Design the sheet for the rotor core of an eight-pole servo motor. The core is 44 mm long and carries the magnets' return flux.

Everything is measured from the shaft axis. The core presses on a 28 mm seat. Eight flat-backed magnets, 19 wide, are bonded on at 45° steps, with their backs 29 from the axis; the core should place them sideways while the glue sets. A band goes over the magnets and follows their crowns, which reach radius 34, so the core must stay below it between them.

Peak torque is 16.5 N m and top speed 3,000 rpm. The joint starts and stops constantly, so low inertia counts. The sheets have to reach assembly as one pack that can be handled. A core takes 88 of them, so 880,000 a year.

Flux that changes as the rotor passes the stator teeth calls for thin electrical steel: M400-50A, 0.5 thick, 88 sheets for 44 mm. At this number a progressive die is the only sensible process.

Eight flats lie at 29 from the axis, each 19.25 wide. Between them the sheet rises to radius 31, which leaves low ribs about half a millimetre high at the magnets' edges. They place each magnet within 0.13 a side and stay well under the band.

Eight windows of 7 mm on radius 21.5 lighten the core by about 100 g. They sit behind the middle of each magnet, where the flux parts to both sides. Between the poles, where it is greatest, the iron keeps its full depth.

The bore is 27.94, a press of 0.06. Four half-sheared dimples, 2 across on radius 26, lock each sheet into the next.

The part in build123d (millimetres):

```python
"""Rotor lamination."""

import math
from build123d import *

ROTOR_SEAT_D = 28
SHEET_T = 0.5
DIMPLE_D = 2
DIMPLE_H = 0.25
POLES = 8
ROTOR_FLAT_R = 29
MAGNET_W = 19
ROTOR_CORNER_R, KNURL_FIT, WINDOW_D, WINDOW_R, ROTOR_DIMPLE_R = 31, 0.06, 7, 21.5, 26
UP = (Align.CENTER, Align.CENTER, Align.MIN)


def polar(radius, degrees):
    return radius * math.cos(math.radians(degrees)), radius * math.sin(math.radians(degrees))


def pattern(radius, count, first=0):
    return [polar(radius, first + 360 * k / count) for k in range(count)]


ROTOR_DIMPLES = pattern(ROTOR_DIMPLE_R, 4, 180 / POLES)


def rotor_sheet():
    with BuildPart() as sheet:
        with BuildSketch():
            Circle(ROTOR_CORNER_R)
            with PolarLocations(ROTOR_FLAT_R, POLES):  # seats, with ribs left between the magnets
                Rectangle(10, MAGNET_W + 0.25, align=(Align.MIN, Align.CENTER), mode=Mode.SUBTRACT)
            with PolarLocations(WINDOW_R, POLES):
                Circle(WINDOW_D / 2, mode=Mode.SUBTRACT)
            Circle((ROTOR_SEAT_D - KNURL_FIT) / 2, mode=Mode.SUBTRACT)
        extrude(amount=SHEET_T)
    return sheet.part


sheet = rotor_sheet()
dimples = ROTOR_DIMPLES

with BuildPart() as lamination:
    add(sheet)
    with Locations(*dimples):
        Cylinder(DIMPLE_D / 2, SHEET_T + DIMPLE_H, align=UP)
        Cylinder(DIMPLE_D / 2, DIMPLE_H, align=UP, mode=Mode.SUBTRACT)

result = lamination.part
```
